- Carries six insulated high-voltage leads, 6.2 mm thick, across the top of an earthed transformer core to a switch.
- Datum: y from the core's middle; z from the top of the two insulating boards that it stands on.
- Those boards begin 112 mm to each side of the middle, and each has a 6 mm dowel at y = ±138 mm.
- The core's top lies at z = -18 mm, the earthed cover at z = 105 mm.
- The leads cross at right angles to the bridge, centred at z = 56.7 mm, at y = -62.2, -29.5, 2.6, 31.1, 53.1 and 66.4 mm.
- They are fitted with their ends already on, and must stay 24 mm from earthed steel.
- The leads' weight acts, and in a short circuit neighbouring leads push each other sideways with about 8 N at the bridge. Oil at up to 105 °C.
- One a transformer, 400 a year.

Because the leads come with their ends on, they must drop in from above. I stand a board on edge and cut six slots into its upper side, each 7 mm wide with a round floor and a flared mouth. The closest two still have 6 mm of board between them. A short circuit's 8 N drives these two apart, away from that web. It is bent when the current flows in the next pair instead, which lies 22 mm apart: about 5 N then acts 3 mm above a slot's floor, and gives only about 0.15 MPa.

Laminated pressboard insulates in hot oil, and a router cuts the profile in one setting. The board is 15 mm thick, which leaves 4.5 mm beside each 6 mm dowel hole. The holes are 18 mm deep and 276 mm apart. At 320 mm long, the bridge runs 22 mm past each dowel.

It is 80 mm high, so the slots hold the leads 23 mm below its top edge, and 25 mm stay free under the cover. The leads themselves pass about 71 mm above the core and 45 mm below the cover.

The part in OpenSCAD (millimetres):

```openscad
// Lead bridge. Carries the far coil's tap leads over the yoke.
// Drawn lying flat: x here is the brief's y, y is the brief's z, and z is the board's thickness.

$fn = 96;
eps = 0.01;

BASE_H = 100;
PAN_T = 6;
PAN_H = 175;
PANEL_H = 900;
PANEL_LAP = 10;
FLOOR_Z = BASE_H + PAN_T;
PANEL_Z = BASE_H + PAN_H - PANEL_LAP;
COLLAR_Z = PANEL_Z + PANEL_H - PANEL_LAP;
COLLAR_H = 67;
RIM_Z = COLLAR_Z + COLLAR_H;
RIM_T = 8;
RIM_TOP = RIM_Z + RIM_T;
STOP = 5;
SQUEEZED = 0.8;  // share of its thickness that a fitted seal keeps
COVER_T = 8;
COVER_Z = RIM_TOP + STOP;
DECK = COVER_Z + COVER_T;
WINDOW_H = 570;
CORE_W = 205;
FOOT_T = 15;
LINER_T = 3;
FLOOR_PAD_T = 10;
FOOT_Z = FLOOR_Z + FLOOR_PAD_T * SQUEEZED;
CORE_Z = FOOT_Z + FOOT_T + LINER_T + CORE_W + WINDOW_H / 2;  // middle of the windows
CLAMP_H = 160;
LOWER_Z = FOOT_Z + FOOT_T;
UPPER_Z = 2 * CORE_Z - LOWER_Z - CLAMP_H;
UPPER_TOP = UPPER_Z + CLAMP_H;
FLANGE_Y = 138;  // line of the holes in the clamps' flanges
CLEAT_T = 15;
LEAD_D = 6.2;
LEAD_APPROACH = 105;
LEAD_SLOT = 7;
SLOT_R = 2;
BRIDGE_L = 320;
BRIDGE_H = 80;
DOWEL_D = 6;
DOWEL_DEPTH = 18;
SWITCH_AT = [-130, -35];
DISC_TOP = -65;
TAPS = 5;
TAP_STEP = 18;
SECTOR = 30;  // middle of the far coil's contacts
CONTACT_ANGLES = [for (k = [0:TAPS]) SECTOR + TAP_STEP * (k - TAPS / 2)];
NUT_H = 5.2;  // M6
BARREL_Z = 3.5;

TAP_LEAD_Z = DECK + DISC_TOP + NUT_H + BARREL_Z;

length = BRIDGE_L;
leads = [for (a = CONTACT_ANGLES) SWITCH_AT[1] + LEAD_APPROACH * sin(a)];
dowel_pitch = 2 * FLANGE_Y;
height = TAP_LEAD_Z - UPPER_TOP - CLEAT_T;

// From a lead at the origin to an edge so far toward +y, where its mouth is rounded.
module lead_slot(depth) {
    half = LEAD_SLOT / 2;
    seat = half - LEAD_D / 2;
    side = [
        [half, seat],
        for (i = [0:24])
            let (a = 180 - 90 * i / 24)
            [half + SLOT_R + SLOT_R * cos(a), depth - SLOT_R + SLOT_R * sin(a)],
        [half + SLOT_R, depth + 1]
    ];
    polygon(concat(
        side,
        [for (i = [len(side) - 1:-1:0]) [-side[i][0], side[i][1]]]
    ));
    translate([0, seat])
        circle(r = half);
}

difference() {
    linear_extrude(height = CLEAT_T)
        difference() {
            translate([-length / 2, 0])
                square([length, BRIDGE_H]);
            for (x = leads)
                translate([x, height])
                    lead_slot(BRIDGE_H - height);
        }

    // dowel holes
    for (x = [-dowel_pitch / 2, dowel_pitch / 2])
        translate([x, -eps, CLEAT_T / 2])
            rotate([-90, 0, 0])
                cylinder(h = DOWEL_DEPTH + eps, d = DOWEL_D);
}
```
